- Fixed in the cover of a clamp cylinder, it rides in a groove in the sliding rod and makes the rod turn. Distances are from the rod's axis.
- Cover: 5 mm radial hole from the 12 mm rod bore out to a flat seat at 11 mm.
- Groove: 5 mm wide where it locates the clamped arm, with hardened flanks, floor at 2.5 mm and R1 fillets at the floor.
- Body: a 25 mm bore slides over the cover and closes off the outside.
- Load: 790 N sideways at 4.5 mm if the arm is blocked.
- Angular play of the rod at most 1° either way.
- Greased, sealed from coolant. Must come out by hand in service. 4,000 a year.

Contact pressure settles the material. With 790 N on about 1.9 mm of flank, a 4.96 mm pin sees roughly 2.5 GPa, so it is 100Cr6, hardened through to 60 HRC and ground. Bending is mild: a 1.5 mm overhang gives about 100 MPa at the hole's edge.

The 4.96 mm shank slips into its hole by hand and leaves 0.04 mm in the groove, which is about 0.25° of play either way; its fit in the hole adds to that. It is 8 mm long, so the tip stops 0.5 mm above the groove's floor, and its 0.5 mm radius stays off the fillets.

A head 6.4 mm across and 0.9 mm thick rests on the seat. Its rim clears the bore by about 0.25 mm, so the body keeps the pin in without a fastener. Once the cover is drawn, the head gives pliers a grip.

CAD program (CadQuery, mm):

```python
"""Guide pin. Its origin is the underside of the head."""

import cadquery as cq

EDGE = 0.3  # chamfer round the head's outer face
PIN_D = 4.96
PIN_HEAD_D, PIN_HEAD_T = 6.4, 0.9  # it slides in clear of the honed bore, whose wall then keeps it from coming out
PIN_SEAT_R = 11
PIN_TIP_R, PIN_TIP_EDGE = 3, 0.5  # the tip stands so far from the rod's axis, clear of the groove's floor

head = cq.Workplane("XY").circle(PIN_HEAD_D / 2).extrude(PIN_HEAD_T).faces(">Z").edges().chamfer(EDGE)

result = (
    cq.Workplane("XY")
    .circle(PIN_D / 2)
    .extrude(-(PIN_SEAT_R - PIN_TIP_R))
    .faces("<Z")
    .edges()
    .fillet(PIN_TIP_EDGE)
    .union(head)
)
```
